Behind the camera of a toy quadcopter, this half-shell closes the tilting housing and holds the servo that turns it. All sizes are from the tilt axis, which lies in the joint with the front half. That joint is 17.5 x 20.2 mm with 4.6 mm corners. The front half has 0.95 mm screw pilots 3.3 mm either side of centre and 6.3 mm below, and 1.4 mm holes at the same places above. Fixed 6 mm trunnions enter from both sides. The servo reaches 10.4 mm back, is 12 mm wide (from 6.4 mm on its output side to 5.6 mm on the other) and 6.2 mm high; its output, on the craft's right, lies on the axis in a socket in that side's trunnion, and pushes back with up to 7.5 mN·m. The housing swings 90° each way, and the bay's wall is 14.8 mm behind the axis. Yearly need: 100,000.

The swing sets the shape. The back narrows to 8 mm high at 12.6 mm from the axis, so its farthest edge is √(12.6² + 4²) = 13.2 mm out and clears the bay's wall by 1.6 mm.

It is an ABS moulding, parted at the joint, with 1 mm sides and a 1.2 mm back. Ribs above and below bed the servo and take its torque. One rib stops it from behind, and another at its side keeps the output home in its socket. Two 1.2 x 6 mm screws go in from the back through wells drawn 3.3 mm wide, and their heads seat 1.4 mm from the joint. Draft narrows the wells to 3.07 mm at the seat, which still passes the 3 mm bar of a PH0 driver; from 3.15 mm they would narrow to 2.92 mm, and the bar would bind before its tip is home. Two 1.3 mm pegs, 2.2 mm long, line up the halves so that the split 6.2 mm trunnion bores stay round.

The part in CadQuery (millimetres):

```python
"""Pod rear."""

import cadquery as cq

WALL = 1.0
CLEAR_D = 1.4
BOSS_D = 3.2
WELL_D, WELL_BOSS_D = 3.3, 5  # draft leaves 3.07 at the seat, which passes the 3 mm bar of a PH0 driver
POD_FRONT = [(0, 8.75, 10.1, 4.6), (-4, 8.5, 9.75, 4.5), (-8.5, 7.9, 8.8, 4.1), (-12.6, 7.1, 7.5, 3.6)]
POD_REAR = [POD_FRONT[0], (4.5, 8.6, 9.6, 4.6), (8.5, 8.35, 8.0, 4.4), (11.3, 7.9, 5.9, 3.9), (12.6, 6.6, 4.0, 3.0)]
TRUNNION_D = 6
KEY_X = 14
POD_PIN_X, POD_PIN_Z, POD_PEG_D, POD_SEAT_Y = 3.3, 6.3, 1.4, 1.4
SERVO_X = (-6.4, 5.6)
SERVO_Y = (-3.1, 10.4)
SERVO_H = 6.2
SEAM = 0.1


def oblong(w, h, r, y):
    """A rounded outline in (x, z) at the given y."""
    face = cq.Sketch().rect(2 * w, 2 * h).vertices().fillet(r).reset().faces().val()
    return face.moved(cq.Plane.named("XZ", origin=(0, y, 0)).location).outerWire()


def pod_skin(rows, t=0, length=None):
    """One half of the camera pod, lofted along y from the pivot."""
    squeeze = (length or abs(rows[-1][0]) - t) / abs(rows[-1][0])
    sections = [oblong(w - t, h - t, r - t, y * squeeze) for y, w, h, r in rows]
    return cq.Workplane(obj=cq.Solid.makeLoft(sections))


POD_SCREWS, POD_PEGS = ([(x, z) for x in (-POD_PIN_X, POD_PIN_X)] for z in (-POD_PIN_Z, POD_PIN_Z))


def front(y):
    """A workplane in (x, z) at the given y, extruding towards -y."""
    return cq.Workplane("XZ", origin=(0, y, 0))


def y_pins(points, d, wide_y, narrow_y, draft=0):
    return front(wide_y).pushPoints(points).circle(d / 2).extrude(wide_y - narrow_y, taper=draft)


end_y, bed = POD_REAR[-1][0], SERVO_H / 2 + 0.05

# Bosses, and the ribs that bed the servo and keep its output home in its socket
ribs = (
    front(end_y)
    .rarray(2 * POD_PIN_X, POD_PIN_Z + bed - 0.05, 2, 2)
    .rect(1.4, POD_PIN_Z - bed + 0.05)
    .extrude(end_y - 2, taper=0.6)
)
stop = front(end_y).rect(2, 2 * (bed + 3)).extrude(end_y - SERVO_Y[1])
key = (
    front(end_y)
    .center((SERVO_X[1] + KEY_X) / 2, 0)
    .rect(KEY_X - SERVO_X[1], 1.2)
    .extrude(end_y - 5.5, taper=0.6)
)
room = (
    pod_skin(POD_REAR, WALL, end_y - 1.2)
    .cut(y_pins(POD_SCREWS, WELL_BOSS_D, end_y, 0, 0.55))
    .cut(y_pins(POD_PEGS, BOSS_D - 0.4, end_y, 0, 0.55))
    .cut(ribs)
    .cut(stop)
    .cut(key)
)

trunnion = cq.Workplane("YZ").circle((TRUNNION_D + 0.2) / 2).extrude(10, both=True)
half = (
    pod_skin(POD_REAR)
    .cut(room)
    .cut(trunnion)
    .cut(y_pins(POD_SCREWS, WELL_D, end_y + 1, POD_SEAT_Y, 0.55))
    .cut(y_pins(POD_SCREWS, CLEAR_D, POD_SEAT_Y, -1))
    .union(y_pins(POD_PEGS, POD_PEG_D - SEAM, 0, -2.2))
    .edges("<Y")
    .chamfer(0.25)
)

result = half
```
